Each thigh cuff of a leg exoskeleton is a 5 mm aluminium band, screwed to the inner face of a bar 25 mm wide. The band tries to lever itself off the bar, with 24 N m at each step and 46 N m in a stumble. A part is wanted that presses the band's root flat against the bar.

- Four M5 countersunk screws (ISO 10642) go through part and band into the bar. They stand 7 mm either side of the bar's centre line, and 15 mm above and below the middle.
- The band's root is 60 mm high. Its flat ends 12 mm behind the centre line and then curves inward, at 40 mm radius or more.
- A 5 mm foam liner surrounds the part. Nothing may stand above the foam, as the thigh lies on it.
- Two per device, 40 a year.

With screws alone, the band would be held at four small spots and bend round them. A plate as wide as the bar carries the clamping out to the bar's edges, where the levering starts. In a stumble the outer pair of screws holds about 1,100 N each.

It measures 27 x 44 mm, which leaves about 1 mm of metal outside the screws' sinks. At its rear edge it passes the band's flat by 1.5 mm, where the band has risen by only 0.03 mm. The thickness is 4 mm: the sinks are 2.9 mm deep and don't break through, and the plate stays 1 mm below the face of the foam. The corners are rounded to 5 mm.

The plate is laser-cut from 7075-T6 sheet, then drilled and countersunk. Its outline and holes are symmetrical, so either end can go up.

The part in CadQuery (millimetres):

```python
"""Band plate."""

import cadquery as cq

CLEAR = {3: 3.4, 4: 4.5, 5: 5.5, 6: 6.6}
SINK = {3: 6.72, 4: 8.96, 5: 11.2, 6: 13.44}  # ISO 10642
ROOT_SCREWS = (7, 15)
ROOT_PLATE_W, ROOT_PLATE_H, ROOT_PLATE_T, ROOT_PLATE_R = 27, 44, 4, 5


def root_plate():
    return (
        cq.Workplane("XY")
        .rect(ROOT_PLATE_W, ROOT_PLATE_H)
        .extrude(ROOT_PLATE_T)
        .edges("|Z")
        .fillet(ROOT_PLATE_R)
    )


across, up = ROOT_SCREWS

result = (
    root_plate()
    .faces(">Z")
    .workplane(origin=(0, 0, ROOT_PLATE_T))
    .rarray(2 * across, 2 * up, 2, 2)
    .cskHole(CLEAR[5], SINK[5], 90)
)
```
